A spraying drone carries one 12 kg battery on each side, 550 mm wide, 138 deep and 394 high, and this part is the floor and both ends of its holder; 300 a year. Behind it stands a 2 mm aluminium back plate, 572 mm wide and 214 high, to which it is joined for good; measured forward from that plate and up from the underside, the battery occupies 12 to 150 mm, a swinging gate pivots on M5 screws outside both ends at 140 mm forward and 12 mm up, and its 6 mm latch pins enter at 140 mm forward and 194 mm up. Foam pads 10 mm thick go between battery and ends, and the load reaches 430 N downward at full thrust with the tank empty, in dust and spray.

A floor with two upright ends is one strip of sheet with two bends. I cut it by laser from 2 mm 5052, which bends and welds well, and powder-coat it after it is welded to the back plate.

It is 572 mm wide outside, like the back plate. Inside, that leaves 9 mm at each end of the battery, so the 10 mm foam is squeezed by 1 mm and stops the rattle. The same gap takes the nuts of the gate's pivots. The floor is 150 mm deep and reaches the battery's front face.

The ends stand 205 mm high, enough to take the latch pins at 194 mm in 6.4 mm holes. The pivot holes are 5.1 mm, a close fit on the M5 threads. A coat of powder 0.08 mm thick would close them to 4.94 mm and keep the screws out, so they are plugged while the tray is coated.

To save mass, the floor is cut out between 20 mm rims. Crossed braces 18 mm wide stay in the two outer bays. Each end has a window of 110 x 140 mm.

CAD program (CadQuery, mm):

```python
"""Cradle tray. The origin is on the underside, at the middle of the floor; the back plate's front face is at y = 75 and forward is -y. GATE_PIN_Y counts from the back plate's rear face, 2 mm further back."""

import math
import cadquery as cq

SIDES = (-1, 1)
THIN, THIN_R = 2, 2  # sheet and its inside bend radius
CRADLE_W = 572
CRADLE_H = 207
BAY_X = 177
BAY_W = 180
BRACE_W = 18
WINDOW_CORNER = 2
TRAY_D, TRAY_RIM, INNER_MIDDLE_W = 150, 20, 138
GATE_PIN_Y = 142
GATE_PIVOT_Z = 12
GATE_LATCH_Z = 194
HINGE_SEAT_HOLE = 5.1
LATCH_HOLE = 6.4
UPRIGHT = (True, True, False)  # centred in x and y, standing on z = 0


def braced_window(width, height):
    """Four triangles round an X."""
    window = cq.Workplane("XY").box(width, height, THIN, centered=UPRIGHT)
    for side in SIDES:
        brace = (
            cq.Workplane("XY")
            .box(2 * width, BRACE_W, THIN, centered=UPRIGHT)
            .rotate((0, 0, 0), (0, 0, 1), side * math.degrees(math.atan2(height, width)))
        )
        window = window.cut(brace)
    return window.edges("|Z").fillet(WINDOW_CORNER)


def channel(width, height, depth):
    """A channel of thin sheet, from its outer sizes."""
    inside = (
        cq.Workplane("XY", origin=(0, 0, THIN))
        .box(width - 2 * THIN, depth, height - THIN, centered=UPRIGHT)
        .edges("|Y and <Z")
        .fillet(THIN_R)
    )
    return (
        cq.Workplane("XY")
        .box(width, depth, height, centered=UPRIGHT)
        .edges("|Y and <Z")
        .fillet(THIN_R + THIN)
        .cut(inside)
    )


opening = TRAY_D - 2 * TRAY_RIM
tray = channel(CRADLE_W, CRADLE_H - 2, TRAY_D)

# Two braced bays and the opening between them
bay = braced_window(BAY_W, opening)
for side in SIDES:
    tray = tray.cut(bay.translate((side * BAY_X, 0, 0)))
tray = tray.cut(
    cq.Workplane("XY")
    .box(INNER_MIDDLE_W, opening, THIN, centered=UPRIGHT)
    .edges("|Z")
    .fillet(WINDOW_CORNER)
)

tray = tray.cut(
    cq.Workplane("YZ", origin=(0, 0, 95))
    .rect(opening, 140)
    .extrude(CRADLE_W, both=True)
    .edges("|X")
    .fillet(10)
)
for z, d in ((GATE_PIVOT_Z, HINGE_SEAT_HOLE), (GATE_LATCH_Z, LATCH_HOLE)):
    tray = tray.cut(
        cq.Workplane("YZ", origin=(0, THIN + TRAY_D / 2 - GATE_PIN_Y, z))
        .circle(d / 2)
        .extrude(CRADLE_W / 2, both=True)
    )

result = tray
```
